- Each track of a carrier has its wheels between two upright plates. This is the plate nearer the machine's middle; 600 a year.
- Datum: X forward, Z above ground, mm.
- M10 bolts hold the axles at Z 65: fixed at X -382, -160 and 148, and adjustable from X 398 to 433.
- A top plate is welded on at Z 132, X -350 to 320. A sill lies against the inner face from Z 92 to 132 and ends at X 320.
- Between the plates, a 12 mm cross plate at X 306 holds the M12 tension screw. Its nut lies at X 289 to 300, and its head moves between X 241 and 284. A spanner must reach both from the inner side.
- The track's inner face passes at Z 20, and 45 from the end axles.
- One axle may take 1.7 kN, half of it on this plate. Mud and stones.

A flat plate does this job, laser cut from 4 mm S355. Having no folds, the same piece fits left and right.

The three fixed axles get 11 mm holes. The front one gets a slot 46 mm long and 11 mm wide, which allows the 35 mm of adjustment.

The lower edge lies at Z 46, 26 mm above the running track. Both ends slope down and have 12 mm corners, so that they stay inside the tensioned track where it turns round the idlers. Only with the front axle slid right back, to fit the track, does the front end stand up to 9 mm too far forward.

A notch 70 mm wide lets the spanner reach screw head and nut. It ends at Z 90, just under the sill, so the sill backs the plate where the notch weakens it.

Ahead of the sill the plate stands alone, 74 mm high. With 860 N on the front axle at its foremost place, 113 mm away, it sees 860 x 113 / (4 x 74² / 6) = 27 MPa.

CAD program (build123d, mm):

```python
"""Inner cheek. A spanner reaches the tension screw and its nut through the notch, under the sill"""

from build123d import *

PLATE = 4
HEAVY = 12
CLEAR = {3: 3.4, 4: 4.5, 5: 5.5, 6: 6.6, 8: 9, 10: 11, 12: 13.5}  # clearance holes, ISO 273
WALL_LOW = 132
BELT_T = 10
TREAD_H = 10
WHEEL_D, AXLES_X = 90, (-382, -160, 148, 423)  # rear idler, two road wheels, front idler
AXLE_Z = BELT_T + TREAD_H + WHEEL_D / 2
AXLES = [(x, AXLE_Z) for x in AXLES_X]
REAR_AXLE, FRONT_AXLE = AXLES_X[0], AXLES_X[-1]
BEAM_X = (-350, 320)
BEAM_LOW = 46
BEAM_TOP = WALL_LOW + PLATE
TAKE_UP = (25, 10)  # travel of the front axle, back and forward
TENSION_X = 306
SPANNER_NOTCH = (70, 44)
CUT = Mode.SUBTRACT


def holes(points, d, mode=CUT):
    with Locations(*points):
        Circle(d / 2, mode=mode)


def slots(points, length, width, angle=0, mode=CUT):
    with Locations(*points):
        SlotOverall(length, width, rotation=angle, mode=mode)


def cheek_outline(top):
    """The side of a track beam up to that height, with its axle holes and the slot of the front axle."""
    rear, front, knee = REAR_AXLE - 16, FRONT_AXLE + TAKE_UP[1] + 18, BEAM_TOP - 4 * PLATE
    with BuildSketch(Plane.XZ) as cheek:
        Polygon((rear, BEAM_LOW), (front, BEAM_LOW), (front, AXLE_Z + 14), (BEAM_X[1] + 35, knee), (BEAM_X[1], knee), (BEAM_X[1], top),
                (BEAM_X[0], top), (BEAM_X[0], knee), (BEAM_X[0] - 22, knee), (rear, AXLE_Z + 18), align=None)
        fillet(cheek.vertices().filter_by(lambda v: v.Y < AXLE_Z + 20), 12)
        holes(AXLES[:3], CLEAR[10])
        slots([(FRONT_AXLE + (TAKE_UP[1] - TAKE_UP[0]) / 2, AXLE_Z)], sum(TAKE_UP) + CLEAR[10], CLEAR[10])
    return cheek.sketch


wide, high = SPANNER_NOTCH
with BuildPart() as cheek:
    extrude(cheek_outline(BEAM_TOP - PLATE), amount=PLATE / 2, both=True)
    with BuildSketch(Plane.XZ):
        with Locations((TENSION_X - (HEAVY + wide) / 2, BEAM_LOW)):
            RectangleRounded(wide, 2 * high, 12)
    extrude(amount=PLATE, both=True, mode=CUT)

result = cheek.part
```
